- 3,600 a year of the upper half of a drone's motor housing. It closes the housing, clamps the arm tube and lets cooling air through.
- Datum: the rotor's axis at the joint plane; x outward along the arm.
- Lower half's outline at the joint: half width 17 mm from x = -76 to -42, 20 at -30, 25 at -16, 27 at -2, then a rounded nose ending at x = 36.
- Lower half's fixings: M2.5 nuts under (-66, ±19) and (-43, ±19); a boss with a 1.8 mm pilot, level with the joint, at x = 26.
- Arm tube: 28 mm outside, axis in the joint plane, ending at x = -38.6, with a 4.2 mm hole in its top at x = -55.
- Motor: a 28 mm bell turns on the datum axis and stands 21.7 mm above the joint.
- Motor and controller inside take 12 A at full throttle and are cooled by the propeller's downwash.
- Outdoors, light rain.

Air is the main problem. The downwash arrives from above, so the inlets face up. A hole of about 36 mm leaves a 4 mm ring round the bell, π/4 × (36² − 28²) = 400 mm². Three louvres of 3 × 16 mm, narrowed by their draft, add about 115 mm² on the arm side. Air leaves through four gills in the rim, about 16 × 4.5 mm each, or 285 mm² together. The outlet is therefore the narrower part, and cooling has to be tested.

The inlets also let rain in: about 515 mm² stand open to the sky, and the louvres lie over the end of the controller where its supply leads are soldered. The cap does not keep that board dry, so the controller's designer is asked for a silicone conformal coating about 0.1 mm thick, on both faces of the board and over its soldered joints. It goes on after the leads are soldered and before the board is fitted, because the motor then covers it; the contacts of the motor's socket are masked. The cooling test needs a coated board.

All these openings run in the mould's drawing direction, and the gills are open at the joint face, so no slides are needed. The material is PA6-GF30 with 2 mm walls, 3 mm round the tube.

The sleeve has a 28 mm half-bore with its joint face set back 0.2 mm, so that it clamps the tube, and a 3.9 mm pin for the tube's hole. The sleeve's screw heads sit on lugs 6 mm high. At the nose a 4.8 mm well runs down to a 2 mm floor at the joint, so one short tapping screw holds that end.

CAD program (build123d, mm):

```python
"""Pod cap."""

import functools
import math
from bisect import bisect
from itertools import accumulate
from build123d import *

TUBE_D = 28
M25_CLEAR = 2.7
TAPPER_CLEAR = 2.4
TAPPER_PILOT = 1.8
DRAFT = 1.5
POD_ROWS = [(-77, 17, 17, 17, 2), (-58, 17, 17, 17, 2), (-42, 17, 17, 17, 2), (-30, 20, 18, 18, 2.1), (-16, 25, 20, 19, 2.2),
            (-2, 27, 21, 19, 2.3), (36, 26, 20.5, 18.5, 2.3)]
POD_NOSE, POD_POINT, POD_WALL, SLEEVE_END, TUBE_END = 30, 1.7, 2, -76, -38
LUG_X, LUG_Y, LUG_D, LUG_H, SLEEVE_GAP, NUT_POCKET, NUT_POCKET_AF = (-66, -43), 19, 8, 6, 0.4, 2.6, 5.1
BAND_D, BAND_W = 36, 6
POD_PIN_X = -55
POD_PIN_D = 3.9
POD_PIN_H = 2
STOP_T = 2
STOP_BORE = 25
BELL_HOLE_D, DRAIN_X, DRAIN_D, NOSE_SCREW_X, POD_BOSS_D, POD_WELL_D = 36, -8, 2, 26, 4.6, 4.8
LOUVRE_X, LOUVRE, GILL_X, GILL_L, GILL_H = (-32, -27, -22), (3, 16), (-22, 1), 17, 4.5
SEAT_H = -5
SEAT_T = 2
SEAT_BOSS = (10, 17)
SEAT_BOSS_D = 7
SEAT_INSERT_D = 3.5
SEAT_INSERT_L = 4
ESC_H = -12.2
ESC_HOLES = [(-1, 9.5), (-16, -9.5)]
UP = (Align.CENTER, Align.CENTER, Align.MIN)
SUB = Mode.SUBTRACT


def both_sides(*points):
    return [(side * x, y) for x, y in points for side in (1, -1)]


SEAT_HOLES = both_sides(SEAT_BOSS, (SEAT_BOSS[0], -SEAT_BOSS[1]))
LUGS = [(x, way * LUG_Y) for x in LUG_X for way in (1, -1)]


def section(x, half, high, n, sink, slope):
    """Half a superellipse across X, standing on z = -sink; its flanks lean in by the draft."""
    rise_to, lean = high + sink, min(slope * high, 0.6 * half)
    turns = [k * math.pi / 400 for k in range(401)]
    rise = [abs(math.sin(t)) ** (2 / n) if 0 < k < 400 else 0 for k, t in enumerate(turns)]
    fine = [Vector(x, (half - lean * r) * math.copysign(abs(math.cos(t)) ** (2 / n), math.cos(t)), rise_to * r - sink) for t, r in zip(turns, rise)]
    run = [0, *accumulate((b - a).length for a, b in zip(fine, fine[1:]))]
    spots = [(bisect(run, s := run[-1] * k / 12) - 1, s) for k in range(1, 12)]
    points = [fine[0], *(fine[i] + (fine[i + 1] - fine[i]) * ((s - run[i]) / (run[i + 1] - run[i])) for i, s in spots), fine[-1]]
    ways = [Vector(0, -lean, way * rise_to).normalized() * (run[-1] / 12) for way in (1, -1)]
    return Wire([Edge.make_spline(points, ways, parameters=list(range(13)), scale=False), Edge.make_line(fine[-1], fine[0])])


def evenly(rows, count=36):
    """Rows at even steps on curves through the given ones that never overshoot them."""
    steps = [math.hypot(b[0] - a[0], max(abs(b[1] - a[1]), abs(b[2] - a[2]))) for a, b in zip(rows, rows[1:])]
    rates = [[(v - u) / h for u, v in zip(a, b)] for a, b, h in zip(rows, rows[1:], steps)]
    slopes = [rates[0], *([2 * p * q / (p + q) if p * q > 0 else 0 for p, q in zip(a, b)] for a, b in zip(rates, rates[1:])), rates[-1]]
    out = []
    for i in range(count):
        s, k = i * sum(steps) / (count - 1), 0
        while k < len(steps) - 1 and s > steps[k]:
            s, k = s - steps[k], k + 1
        t, h = s / steps[k], steps[k]
        out.append([(1 + 2 * t) * (1 - t) ** 2 * a + t * (1 - t) ** 2 * h * p + t * t * (3 - 2 * t) * b + t * t * (t - 1) * h * q
                    for a, b, p, q in zip(rows[k], rows[k + 1], slopes[k], slopes[k + 1])])
    return out


def half_body(rows, start=0, end=0, wall=0, at=Plane.XY, point=2):
    """A smooth solid above z = 0 through rows (x, half width, height, fullness), domed over start and end, the more pointed the further
    point is under 2. With wall: the room inside."""
    stations = [rows[0][0] + start, *(row[0] for row in rows[1:-1]), rows[-1][0] - end]
    inner = []
    for k, (x, row) in enumerate(zip(stations, rows)):
        a, b = max(k - 1, 0), min(k + 1, len(rows) - 1)
        inner.append((x, *(row[i] - wall * math.hypot(1, (rows[b][i] - rows[a][i]) / (stations[b] - stations[a])) for i in (1, 2)), row[3]))

    def dome(row, depth):
        return [(row[0] + depth * (1 - f ** point) ** (1 / point), row[1] * f, row[2] * f, row[3]) for f in (0.08, 0.2, 0.3, 0.4, 0.5, 0.6, 0.7, 0.8, 0.88)]

    rows = evenly((dome(inner[0], wall - start) if start else []) + inner + (dome(inner[-1], end - wall)[::-1] if end else []))
    near = [(rows[max(k - 1, 0)], rows[min(k + 1, len(rows) - 1)]) for k in range(len(rows))]
    steep = [min(math.hypot(1, (b[1] - a[1]) / (b[0] - a[0])), 4) for a, b in near]
    return Solid.make_loft([at * section(*row, 0.5 * bool(wall), math.tan(math.radians(DRAFT)) * s) for row, s in zip(rows, steep)])


def peg(points, d, z0, z1, draft=0.0, mode=Mode.ADD):
    """Round bosses or holes, d across at z0, narrowing by the draft toward z1."""
    far = d / 2 - abs(z1 - z0) * math.tan(math.radians(draft))
    with Locations(*(Location((x, y, z0), (0 if z1 > z0 else 180, 0, 0)) for x, y in points)):
        if draft:
            Cone(d / 2, far, abs(z1 - z0), align=UP, mode=mode)
        else:
            Cylinder(d / 2, abs(z1 - z0), align=UP, mode=mode)


def slab(x0, x1, y0, y1, z0, z1, draft=0.0, mode=Mode.ADD):
    """A block whose sides lean in by the draft from z0 toward z1."""
    foot = Face(Wire.make_polygon([(x0, y0, z0), (x1, y0, z0), (x1, y1, z0), (x0, y1, z0)]))
    extrude(foot, abs(z1 - z0), dir=(0, 0, math.copysign(1, z1 - z0)), taper=draft, mode=mode)


def rod_x(d, x0, x1, z=0, mode=Mode.ADD):
    with Locations(((x0 + x1) / 2, 0, z)):
        Cylinder(d / 2, abs(x1 - x0), rotation=(0, 90, 0), mode=mode)


def pod_body(cap, wall=0):
    return half_body([(x, half, high if cap else deep, n) for x, half, deep, high, n in POD_ROWS], end=POD_NOSE, wall=wall, point=POD_POINT)


@functools.cache
def pod_outside(cap):
    with BuildPart() as outside:
        add(pod_body(cap))
        slab(SLEEVE_END - 10, SLEEVE_END - 0.1, -30, 30, 25, -1, DRAFT, SUB)
        with BuildSketch():
            with Locations(*((x, BAND_D / 2 - 1) for x in LUG_X)):
                Trapezoid(BAND_W + 1, 2, 60)
        revolve(axis=Axis.X, revolution_arc=180)
        peg(LUGS, LUG_D, 0, LUG_H if cap else LUG_H + NUT_POCKET, DRAFT)
        if cap:
            peg(LUGS, POD_WELL_D, LUG_H, 20, -DRAFT, SUB)
            peg([(NOSE_SCREW_X, 0)], POD_WELL_D, POD_WALL, 20, -DRAFT, SUB)
        else:
            with BuildSketch(Plane.XY.offset(LUG_H)):
                with Locations(*LUGS):
                    RegularPolygon(NUT_POCKET_AF / 2, 6, major_radius=False)
            extrude(amount=NUT_POCKET, mode=SUB)
    return outside.part


@functools.cache
def pod_room(cap):
    nose, seat = [(NOSE_SCREW_X, 0)], SEAT_T - SEAT_H
    with BuildPart() as bore:
        rod_x(TUBE_D, SLEEVE_END - 4, TUBE_END + 1)
        slab(SLEEVE_END - 3, TUBE_END + 0.4, -20, 20, -1, 15, DRAFT, Mode.INTERSECT)
        peg([(POD_PIN_X, 0)], POD_PIN_D, TUBE_D / 2 - POD_PIN_H, TUBE_D, -DRAFT, SUB)
    with BuildPart() as room:
        add(pod_body(cap, POD_WALL))
        slab(SLEEVE_END - 10, TUBE_END + STOP_T, -30, 30, -2, 25, -DRAFT, SUB)
        add(bore.part)
        rod_x(STOP_BORE, TUBE_END - 1, TUBE_END + STOP_T + 2)
        slab(SLEEVE_END - 2, TUBE_END - 0.5, -24, 24, -1, SLEEVE_GAP / 2)
        peg(LUGS, M25_CLEAR + 0.1, -1, LUG_H + 0.5, 0.5)
        if cap:
            peg(nose, POD_WELL_D + 3.2, 0, 20, -DRAFT, SUB)
            peg(nose, TAPPER_CLEAR, -1, POD_WALL + 0.5)
            peg([(0, 0)], BELL_HOLE_D + 0.4, 8, 24, DRAFT)
            with BuildSketch(Plane.XY.offset(8)):
                with Locations(*((x, 0) for x in LOUVRE_X)):
                    RectangleRounded(*LOUVRE, 1)
            extrude(amount=14, taper=DRAFT)
            for x in GILL_X:
                slab(x, x + GILL_L, -29, 29, -1, GILL_H, 10)
        else:
            peg(nose, POD_BOSS_D, 0, 20, -1, SUB)
            peg(nose, TAPPER_PILOT, -1, 8)
            peg(SEAT_HOLES, SEAT_BOSS_D, seat, 22, -1, SUB)
            peg(SEAT_HOLES, SEAT_INSERT_D, seat - 1, seat + SEAT_INSERT_L + 1)
            board = [(x, -y) for x, y in ESC_HOLES]
            peg(board, POD_BOSS_D, -ESC_H, 22, -1, SUB)
            peg(board, TAPPER_PILOT, -ESC_H - 1, -ESC_H + 5.8)
            peg([(DRAIN_X, 0)], DRAIN_D, 16, 23, 1)
    return room.part


with BuildPart() as cap:
    add(pod_outside(True))
    add(pod_room(True), mode=SUB)

result = cap.part
```
